A wheel gearhead rides on its axle and must be kept from spinning by a fixed pin, 72 mm from the axle's centre. The pin stands square on the inner face of a 5 mm mild-steel suspension plate. It enters a rubber bush of 11.8 mm bore, held in a 5 mm torque arm whose faces lie 20 and 25 mm from that plate. Peak torque is 14 N m in either direction, and the bush must be free to find its place along the pin. The plate can be given a hole. The pin works indoors, close to a wet-mopped floor, and 400 are needed a year.

14 N m at 72 mm puts 194 N on the pin. The load acts 22.5 mm from the plate, so the root bends with 4.4 N m. A 12 mm diameter keeps that to 26 MPa and grips lightly in the 11.8 mm bush.

The pin is turned from S235 because it is welded to the plate; a leaded free-cutting steel would turn faster but weld badly. An 8 mm spigot, 5 mm long, fills the plate's thickness and places the pin before welding, while the 12 mm shoulder sets it square.

The pin is 26 mm long from the shoulder, so it reaches 1 mm past the torque arm's far face. A 0.8 mm chamfer on the nose leads it into the rubber. Zinc plating follows the welding.

CAD program (build123d, mm):

```python
"""Torque pin."""

from build123d import *

GEAR_OUT = 97
TORQUE_PIN = 12
TORQUE_SPIGOT = 8
SWING_T = 5
SWING_IN = 122
ON_BASE, FROM_TOP = (Align.CENTER, Align.CENTER, Align.MIN), (Align.CENTER, Align.CENTER, Align.MAX)

with BuildPart() as part:
    Cylinder(TORQUE_PIN / 2, SWING_IN - GEAR_OUT + 1, align=FROM_TOP)
    Cylinder(TORQUE_SPIGOT / 2, SWING_T, align=ON_BASE)
    chamfer([part.edges().sort_by(Axis.Z)[k] for k in (0, -1)], 0.8)

result = part.part
```
